A sweeping roller under a cleaning robot turns at 800 rpm. Its shaft joins a belt pulley, two bearings and a brush that staff pull off sideways. Positions are from the brush's middle; the pulley's side is minus.

- Bearings: bore 15 mm, inner rings from 178 to 194 on both sides; a set screw holds only the minus one.
- Pulley: bore 15 mm, from −194 to −218.
- Brush: bore 15.2 mm, from −170 to 170. A slot across its minus end, 4.2 mm wide and 12 deep, takes the drive.
- Torque up to 4.6 N m; the floor presses the brush up with about 100 N.
- Brush and far bearing must slide off the plus end.
- Water, detergent, grit.
- 300 a year.

The brush and the far bearing slide off one end and the pulley goes on from the other, so the shaft has no shoulders: one 15 mm diameter from −218 to 194, 412 mm long. Bright stainless bar comes at that size with a finish that suits the bearings, and it doesn't rust to the brush. It only has to be sawn, chamfered, drilled and reamed. Both ends have a chamfer of 1 mm at 45°, because a sawn edge would catch in the bores of the bearings and the pulley and could cut the staff's fingers.

To drive the brush I ream one 4 mm cross hole at −160, where a pressed pin lies inside the brush's slot. At 4.6 N m the pin's two sections each carry 4.6/0.015 = 307 N, or 24 MPa.

Stiffness is ample. With 100 N spread between bearings 366 mm apart, the middle bends by about 0.13 mm, far less than the bristles give.

Set screws bite into the bar only at the pulley's end, so their burrs don't hinder the brush or the far bearing.

CAD program (CadQuery, mm):

```python
"""Roller shaft."""

import cadquery as cq

BELT_X = -202

shaft = (
    cq.Workplane("XY", origin=(0, 0, BELT_X - 16))
    .circle(15 / 2)
    .extrude(194 - (BELT_X - 16))
    .faces("|Z")
    .edges()
    .chamfer(1)  # both ends lead into the bores, and don't cut fingers
)

ROLLER_PIN = cq.Workplane("YZ", origin=(0, 0, -160)).circle(4 / 2).extrude(15, both=True)

result = shaft.cut(ROLLER_PIN)
```
